On the flat top plate of a cooker hood's blower box, a cover must keep fingers off the mains terminals and anchor the supply cord, which may be pulled upwards with 100 N. With its centre on the plate as datum, it covers an earth screw 50 mm to the left, a terminal block 14 mm high 22 mm to the left, a 37 x 15 x 25 mm capacitor 18 mm to the right and a 17 mm grommet 54 mm to the right; the plate has pilot holes for 3.5 mm tapping screws 76 mm either side, and the cord arrives from above through an M12 gland 52 mm to the left. The strip of plate free for it is 70 mm from front to back; the place is warm, and 30,000 are made a year.

Everything inside stands in one row, so a plain long box covers it: 140 x 50 mm and 34 mm high, open at the bottom, where the metal plate closes it. I mould it in flame-retardant ABS (V0), which insulates and will not feed a fire at the terminals.

- The walls are 2 mm with 1 degree of draft, and it parts at the rim, so the tool needs no slides.
- Inside it is 32 mm high, 7 mm above the capacitor, which leaves room for wires.
- The roof has a 12.3 mm hole for the gland.
- An ear at each end takes one screw through a 4.2 mm hole. The gland is near the left ear, so that screw takes 100 × 128 / 152 = 84 N of the cord's pull. The ears join the walls along the base and are 4 mm thick, twice as thick as the walls, to bear the cord's pull: the screw stands 6 mm out from the wall and the ear is 11 mm wide, so at 2 mm the left one would bend at 84 × 6 / (11 × 2² / 6) = 69 MPa, where ABS yields at about 40 MPa, and at less when warm. At 4 mm this is 17 MPa. If the 2 mm wall gives, the ear's tip bears on the plate, and the 6.8 mm of ear beside the screw hole takes the whole bend at 84 × 6 / (6.8 × 4² / 6) = 28 MPa.

CAD program (OpenSCAD, mm):

```openscad
// Junction box.

$fn = 96;

CLEAR = 4.2;
DRAFT = 1;
PLASTIC = 2;
EAR_T = 4; // thicker than the walls, to bear the cord's pull
JUNCTION_X = 50;
JUNCTION = [140, 50, 34];
GLAND_X = -2;
SIDES = [-1, 1];
JUNCTION_EARS = [for (s = SIDES) [s * (JUNCTION[0] / 2 + 6), 0]];
eps = 0.01;

// A drafted block with rounded corners and top edge, inset from the outside of the box.
// Its walls carry on below z = 0 by the given depth.
module step(inset, below = 0) {
    h = JUNCTION[2] - inset;
    corner = 2 + PLASTIC - inset;
    r = PLASTIC + 0.6 - inset;
    x = JUNCTION[0] / 2 - inset - corner;
    y = JUNCTION[1] / 2 - inset - corner;

    // Centre of the top fillet, tangent to the drafted wall and the top
    fillet_x = corner - (r + (h - r) * sin(DRAFT)) / cos(DRAFT);
    steps = $fn / 4;

    hull()
        for (sx = SIDES, sy = SIDES)
            translate([sx * x, sy * y, 0])
                rotate_extrude()
                    polygon(concat(
                        [[0, -below], [corner + below * tan(DRAFT), -below]],
                        [for (i = [0:steps])
                            let (a = DRAFT + (90 - DRAFT) * i / steps)
                            [fillet_x + r * cos(a), h - r + r * sin(a)]],
                        [[0, h]]
                    ));
}

module ears() {
    difference() {
        hull()
            for (p = JUNCTION_EARS)
                translate(p)
                    cylinder(d = 11, h = EAR_T);
        for (p = JUNCTION_EARS)
            translate([p[0], p[1], -eps])
                cylinder(d = CLEAR, h = EAR_T + 2 * eps);
    }
}

// Covers the mains terminals and the capacitor
module box() {
    difference() {
        union() {
            step(0);
            ears();
        }
        step(PLASTIC, below = eps);
        translate([GLAND_X - JUNCTION_X, 0, JUNCTION[2] - 4])
            cylinder(d = 12.3, h = 4 + eps);
    }
}

box();
```
